- Drives or holds a toothed wheel on a breaker's camshaft. The same pawl serves in three places: hand charging, motor charging and holding.
- (x, y) from the wheel's axis, with the tooth's radial face along +x.
- Wheel: 6 mm thick, 30 mm tip radius, 26 mm root radius, teeth every 15°, but only one tooth in the motor's place.
- Pivot pin: 8.03 mm diameter at (30, 27), with at least 5.5 mm between its head and the seat.
- Return spring: 0.5 mm wire, 5 mm outside, 3 N. It hooks on at (43, 27) and pulls toward -y.
- In the motor's place a fixed round stop, 30 mm across, must push the nose out of the tooth. At that moment its centre is at (30.7, 65.1).
- Worst load: 60 N m from a stalled motor.
- 10,000 cycles without service, -40 to +40 °C.
- 6,000 a year in all.

Making one shape for all three places brings the number to 6,000 a year, enough to pay for a pressing tool. The profile is then finished as pressed, and the steel is hardened after sintering.

The nose works as a strut. The tooth pushes it with 60 N m / 0.028 m = 2,140 N along a line 2 mm inside the pivot, so load pulls the pawl deeper into the tooth. The neck is 5.7 x 5 mm at its narrowest: 75 MPa of compression and, with the load 4.3 mm off its middle, about 340 MPa of bending, which is why it is hardened.

The tail ends in a 3 mm radius, 27 mm from the pivot, where the fixed stop meets it. In the other two places it does nothing, which costs less than a second tool.

The ear for the spring is thinned from 5 to 2 mm, because the hook is only 4 mm wide inside and could not pass round the full thickness.

The 8.2 mm bore swings freely on the pin, and 5 mm of thickness leaves at least 0.5 mm of side play.

The model, in CadQuery:

```python
"""Pawl. The origin is on the pivot's axis, which the brief puts at (30, 27) from the wheel's; PAWL_TAIL is measured from the pivot too."""

import math
import cadquery as cq


def polar(radius, angle, about=(0, 0)):
    return (about[0] + radius * math.cos(math.radians(angle)), about[1] + radius * math.sin(math.radians(angle)))


def heading(a, b):
    return math.degrees(math.atan2(b[1] - a[1], b[0] - a[0]))


RATCHET_R = 30
RATCHET_ROOT = 26
PAWL_T = 5
PAWL_PIVOT = (30, 27)
PAWL_EAR = (43, 27)
PAWL_EAR_T = 2
PAWL_BORE = 8.2
PAWL_TAIL = (-8, 26)
PAWL_TAIL_R = 3


def outline(points, thickness):
    """A polygon; a corner with a third number is rounded by it."""
    body = cq.Workplane("XY").polyline([p[:2] for p in points]).close().extrude(thickness)
    for p in points:
        if len(p) > 2:
            corner = cq.selectors.NearestToPointSelector((p[0], p[1], thickness / 2))
            body = body.edges("|Z").edges(corner).fillet(p[2])
    return body


def arm(hub, end, r, thickness):
    """A lever: a hub of that radius, tapering to the end point and its radius."""
    at = (0, 0)
    way, lean = heading(at, end), math.degrees(math.acos((hub - r) / math.dist(at, end)))
    return (
        cq.Workplane("XY")
        .moveTo(*polar(hub, way - lean))
        .lineTo(*polar(r, way - lean, end))
        .threePointArc(polar(r, way, end), polar(r, way + lean, end))
        .lineTo(*polar(hub, way + lean))
        .threePointArc(polar(hub, way + 180), polar(hub, way - lean))
        .close()
        .extrude(thickness)
    )


def make_pawl():
    on_pawl = lambda p: (p[0] - PAWL_PIVOT[0], p[1] - PAWL_PIVOT[1], *p[2:])
    ear = on_pawl(PAWL_EAR)
    tooth = [(RATCHET_ROOT, 0, 0.6), (RATCHET_R + 2, 0, 1), (36, 10), (36, 27), (24, 27), (RATCHET_R - 1.5, 16), (RATCHET_R - 0.5, 8)]
    holes = cq.Workplane("XY").circle(PAWL_BORE / 2).moveTo(*ear).circle(1).extrude(PAWL_T)
    thinning = cq.Workplane("XY").pushPoints([(*ear, z) for z in (0, PAWL_T)]).box(7, 14, PAWL_T - PAWL_EAR_T)
    return (
        arm(7, ear, 3, PAWL_T)
        .union(arm(PAWL_TAIL_R + 1, PAWL_TAIL, PAWL_TAIL_R, PAWL_T))
        .union(outline([on_pawl(p) for p in tooth], PAWL_T))
        .cut(holes)
        .cut(thinning)  # the ear is thinned for the spring's hook
    )


result = make_pawl()
```
